- Shares cutting fluid between three hoses and shuts it off by hand.
- Datum: the face it is fixed to, midway between two spindles; distances run forward.
- The spindles are 62 mm across, 100 mm apart; their fronts are 72 mm forward. Their clamps' tops lie 19 mm below its axis.
- Face: M4 threads 23.5 mm to each side.
- Inlet from above, M10; three M10 hose outlets, which must open clear of the spindles' bodies.
- A bought needle-valve cartridge, M12 with 10 mm of thread, is turned from the front; its cone closes a 5 mm bore 45 mm behind its seat face.
- An M8 post on top, 16 mm forward, holds a cable conduit.
- Water-based fluid at 0.5 bar.
- Make 200 a year.

Between the spindle bodies there are 38 mm, so I use a 30 mm square body, which leaves 4 mm at each side and 4 mm above the clamps. It is milled from 6061, which resists the fluid and drills easily, and is 96 mm long.

All passages are straight drillings. From the front come the M12 thread, a 10.25 mm chamber 44 mm deep and a 5 mm gallery behind it. The inlet, 38 mm forward, meets the gallery; the three outlets meet the chamber, so the needle between them shuts all three at once. The side outlets lie 79 mm forward, ahead of the spindles' fronts, and the third opens upward at 65 mm.

The foot is 58 mm wide and 8 mm thick, which brings its two screws outside the body. The post's blind thread ends clear of the gallery.

The model, in CadQuery:

```python
"""Coolant manifold."""

import math
import cadquery as cq

SIDES = (-1, 1)
UP = (0, 0, 1)
DOWN = (0, 0, -1)
LEFT = (-1, 0, 0)
RIGHT = (1, 0, 0)
BACK = (0, 1, 0)
PITCH = {3: 0.5, 4: 0.7, 5: 0.8, 6: 1, 8: 1.25, 10: 1.5, 12: 1.75, 16: 2}  # ISO 261, coarse
CLEAR = {3: 3.4, 4: 4.5, 5: 5.5, 6: 6.6, 8: 9, 10: 11, 12: 13.5}  # ISO 273, medium
DRILL_POINT = 140
MANIFOLD_S = 30
MANIFOLD_L = 96
MANIFOLD_FOOT, MANIFOLD_FOOT_T, MANIFOLD_BOLT_X, MANIFOLD_R = 58, 8, 23.5, 5
GALLERY_D, CHAMBER_L, PORT, PORT_L, SIDE_PORT_Y, TOP_PORT_Y, INLET_Y, POST_Y = 5, 44, 10, 11, -79, -65, -38, -16
VALVE_THREAD = 12
VALVE_THREAD_L = 10
POST_THREAD = 8
POST_STUD = 12


def placed(profile, point, way):
    """A revolve through (diameter, depth), sunk from point along way."""
    tool = cq.Workplane("XZ").polyline([(d / 2, z) for d, z in profile]).close().revolve(360, (0, 0), (0, 1))
    return cq.Workplane(obj=tool.val().moved(cq.Plane(origin=point, normal=way).location))


def drilled(d, depth, way, point):
    tip = depth + d / 2 / math.tan(math.radians(DRILL_POINT / 2))
    return placed([(0, 0), (d, 0), (d, depth), (0, tip)], point, way)


def tapped(size, depth, way, point, pilot_depth=None):
    """A threaded hole at its nominal diameter, with its pilot hole below."""
    d = size - PITCH[size]
    pilot_depth = pilot_depth or depth + 3 * PITCH[size]
    tip = pilot_depth + d / 2 / math.tan(math.radians(DRILL_POINT / 2))
    return placed([(0, 0), (size, 0), (size, depth), (d, depth), (d, pilot_depth), (0, tip)], point, way)


HALF_MANIFOLD = MANIFOLD_S / 2
OUTLETS = [((-HALF_MANIFOLD, SIDE_PORT_Y, 0), LEFT), ((0, TOP_PORT_Y, HALF_MANIFOLD), UP), ((HALF_MANIFOLD, SIDE_PORT_Y, 0), RIGHT)]
INLET = ((0, INLET_Y, HALF_MANIFOLD), UP)
VALVE = (0, -MANIFOLD_L, 0)

# body and foot
manifold = (
    cq.Workplane("XY", origin=(0, 0, -HALF_MANIFOLD))
    .polyline([
        (HALF_MANIFOLD, -MANIFOLD_L),
        (HALF_MANIFOLD, -MANIFOLD_FOOT_T),
        (MANIFOLD_FOOT / 2, -MANIFOLD_FOOT_T),
        (MANIFOLD_FOOT / 2, 0),
        (-MANIFOLD_FOOT / 2, 0),
        (-MANIFOLD_FOOT / 2, -MANIFOLD_FOOT_T),
        (-HALF_MANIFOLD, -MANIFOLD_FOOT_T),
        (-HALF_MANIFOLD, -MANIFOLD_L),
    ])
    .close()
    .extrude(MANIFOLD_S)
    .edges("|Z")
    .edges(cq.selectors.BoxSelector(
        (-HALF_MANIFOLD - 1, -MANIFOLD_FOOT_T - 1, -HALF_MANIFOLD),
        (HALF_MANIFOLD + 1, -MANIFOLD_FOOT_T + 1, HALF_MANIFOLD),
    ))
    .fillet(MANIFOLD_R)
)

# foot bolts
manifold = manifold.cut(
    cq.Workplane("XZ")
    .pushPoints([(s * MANIFOLD_BOLT_X, 0) for s in SIDES])
    .circle(CLEAR[4] / 2)
    .extrude(MANIFOLD_FOOT_T)
)

# valve thread and chamber, then the gallery to the inlet
manifold = manifold.cut(tapped(VALVE_THREAD, VALVE_THREAD_L + 3, BACK, VALVE, CHAMBER_L))
manifold = manifold.cut(drilled(GALLERY_D, MANIFOLD_L + INLET_Y + 4, BACK, VALVE))

# ports
for at, way in (*OUTLETS, INLET):
    manifold = manifold.cut(tapped(PORT, PORT_L, tuple(-v for v in way), at))
manifold = manifold.cut(drilled(GALLERY_D, HALF_MANIFOLD, DOWN, INLET[0]))

# post
manifold = manifold.cut(tapped(POST_THREAD, POST_STUD + 3, DOWN, (0, POST_Y, HALF_MANIFOLD)))

result = manifold
```
